This wheel winds the cord that lifts the foot in a powered shoe. Distances in mm, out from the gearbox's face along the shaft.
- It must turn 1.5 N m into 60 N of pull, and 2.5 N m into 100 N.
- Two legs of 1.2 mm braided cord leave in the plane at 27.5, in directions 60° apart. Each ends in a crimped stop, 3 across, with a knot behind it. Travel is 148°, and the cord may go slack.
- Hub: face at 26, with an oblong tenon of 10.9 x 6.9 that ends at 28.8. A 12 mm washer and an M4 screw hold the wheel from outside.
- A 3 mm pin on the motor's side, at 15 radius, meets a fixed lug at the end of travel.
- The cord guide leaves room for 67 diameter.
- Sweat and dust. 30 a year.

Torque and pull fix the cord's radius: 1.5 N m / 60 N = 25 mm. With a 1.2 mm cord, the groove's root is 48.8 mm across.

A slack cord tends to jump off, so the flanges rise to 65 mm and the groove is 8.1 mm deep. It is 4 mm wide at the root, which takes both legs side by side, and 6 mm at the mouth.

The wheel is turned from 6061-T6 and anodised. Recesses on both sides leave a 3 mm web. Six windows are milled in it, which save mass and give each cord end a place. The cord passes through a 1.6 mm hole in the rim, with a countersunk mouth, and its stop and knot sit in a window where they can be reached.

The web lies in the cord's plane, so the pull does not tilt it. An 11 x 7 mm hole fits the tenon. The pin is pressed into one of the 6 mm spokes.

CAD program (CadQuery, mm):

```python
"""Pulley."""

from math import asin, cos, degrees, radians, sin
import cadquery as cq

PIN_PRESS = 0.02
PULLEY_D, PULLEY_FRONT, PULLEY_WIDTH = 65, 22, 11
CORD_D = 1.2
CORD_RADIUS = 25
CORD_PLANE = PULLEY_FRONT + PULLEY_WIDTH / 2
ROOT_D, ROOT_WIDTH, MOUTH_WIDTH = 2 * CORD_RADIUS - CORD_D, 4, 6  # the deep groove keeps a slack cord
RECESS_D, WEB = 42, 3
WEB_FRONT, WEB_BACK = CORD_PLANE - WEB / 2, CORD_PLANE + WEB / 2
SPOKES, SPOKE_WIDTH, WINDOW_RADII, WINDOW_CORNER = 6, 6, (10.5, 20.5), 2.5  # no finger passes between the spokes
CORD_HOLE, CORD_MOUTH, CORD_LEAVES, CORD_WRAP = 1.6, 2.2, (180, 120), 150
HOME_PIN, HOME_PIN_RADIUS, HOME_PIN_ANGLE = (3, 6), 15, 180  # paid right out, the pulley meets a lug of the guide, and the encoder's count is set
TENON = (11, 7)


def polar(radius, angle):
    return radius * cos(radians(angle)), radius * sin(radians(angle))


def spoke_window():
    """The opening between two spokes, about the x axis."""
    inner, outer = WINDOW_RADII
    inner_angle, outer_angle = [180 / SPOKES - degrees(asin(SPOKE_WIDTH / 2 / radius)) for radius in WINDOW_RADII]
    return (
        cq.Workplane("XY", origin=(0, 0, WEB_FRONT))
        .moveTo(*polar(inner, -inner_angle))
        .lineTo(*polar(outer, -outer_angle))
        .threePointArc((outer, 0), polar(outer, outer_angle))
        .lineTo(*polar(inner, inner_angle))
        .threePointArc((inner, 0), polar(inner, -inner_angle))
        .close()
        .extrude(WEB)
        .edges("|Z")
        .fillet(WINDOW_CORNER)
    )


r, back = PULLEY_D / 2, PULLEY_FRONT + PULLEY_WIDTH
pulley = (
    cq.Workplane("XZ")
    .polyline([
        (0, WEB_FRONT), (RECESS_D / 2, WEB_FRONT), (RECESS_D / 2, PULLEY_FRONT), (r, PULLEY_FRONT),
        (r, CORD_PLANE - MOUTH_WIDTH / 2), (ROOT_D / 2, CORD_PLANE - ROOT_WIDTH / 2),
        (ROOT_D / 2, CORD_PLANE + ROOT_WIDTH / 2), (r, CORD_PLANE + MOUTH_WIDTH / 2),
        (r, back), (RECESS_D / 2, back), (RECESS_D / 2, WEB_BACK), (0, WEB_BACK),
    ])
    .close()
    .revolve(360, (0, 0, 0), (0, 1, 0))
)

window = spoke_window()
for i in range(SPOKES):
    pulley = pulley.cut(window.rotate((0, 0, 0), (0, 0, 1), (i + 0.5) * 360 / SPOKES))

tenon = cq.Workplane("XY", origin=(0, 0, WEB_FRONT)).slot2D(*TENON).extrude(WEB)
pulley = pulley.cut(tenon)

pulley = (
    pulley.copyWorkplane(cq.Workplane("XY", origin=(0, 0, WEB_BACK)))
    .pushPoints([polar(HOME_PIN_RADIUS, HOME_PIN_ANGLE)])
    .hole(HOME_PIN[0] - PIN_PRESS)
)

# each leg of the cord passes through the rim and ends in a crimped stop and a knot between two spokes
for leaves in CORD_LEAVES:
    angle = leaves + CORD_WRAP
    root = cq.Plane(
        origin=(*polar(ROOT_D / 2, angle), CORD_PLANE),
        xDir=(0, 0, 1),
        normal=(*polar(1, angle), 0),
    )
    pulley = (
        pulley.copyWorkplane(cq.Workplane(root))
        .pushPoints([(0, 0)])
        .cskHole(CORD_HOLE, CORD_MOUTH, 90, depth=6)
    )

result = pulley
```
